- An outrigger that holds a 433 MHz antenna wire away from its mast, on a balloon module.
- Datum: the mast's tip and axis. The mast is a straight 2.5 mm rod.
- Two wire spacers sit on the brace, with notches for a 2.5 mm rod: one 207 mm from the tip and 16 off the axis, the other at 266 and 34.
- Free length of mast: from 120 to 336 mm. Two more spacers sit on it at 204 and 291.
- It is bound to the mast with thread.
- Load: only the light wire and its spacers, at 10 g.
- Outdoors, -75 to +40 °C, in sunlight. Two a year.

Metal this close to the wire would detune the antenna, so the brace is plastic. ASA stands sunlight, and a rod of it can be bent hot by hand over a simple former, which suits two a year.

The rod is 2.5 mm, to fit the spacers' notches. One long straight leg runs through both spacer positions, from the mast at 162 mm to a corner at 292 that stands about 41 mm off. A short leg brings it back at 306. The triangle is stiff in its own plane, and spans the mast's own spacers.

At each end a 12 mm foot lies against the mast, which gives the thread something to hold. All bends have a radius of 4 mm. The whole brace lies between 150 and 318 mm from the tip, inside the free length.

The model, in CadQuery:

```python
"""Front brace."""

from math import tan
import cadquery as cq

MAST_D = 2.5
FRONT_MAST = dict(brace=(162, (292, -42), 306))
BRACE_FOOT = 12
BRACE_BEND = 4


def bent_path(points, radii):
    """Straights through the points, with an arc of the given radius at each corner."""
    points = [cq.Vector(*p) for p in points]
    edges, last = [], points[0]
    for before, corner, after, radius in zip(points, points[1:], points[2:], radii):
        back, on = (before - corner).normalized(), (after - corner).normalized()
        reach = radius / tan(back.getAngle(on) / 2)
        start, end = corner + back * reach, corner + on * reach
        edges += [cq.Edge.makeLine(last, start), cq.Edge.makeTangentArc(start, back * -1, end)]
        last = end
    return cq.Wire.assembleEdges(edges + [cq.Edge.makeLine(last, points[-1])])


def brace_corners(sizes):
    """An outrigger with a foot at each end that lies along the mast."""
    start, corner, end = sizes["brace"]
    return [(start - BRACE_FOOT, -MAST_D, 0), (start, -MAST_D, 0), (*corner, 0), (end, -MAST_D, 0), (end + BRACE_FOOT, -MAST_D, 0)], [BRACE_BEND] * 3


sizes = FRONT_MAST
corners, bends = brace_corners(sizes)

result = cq.Workplane("YZ", origin=corners[0]).circle(MAST_D / 2).sweep(bent_path(corners, bends))
```
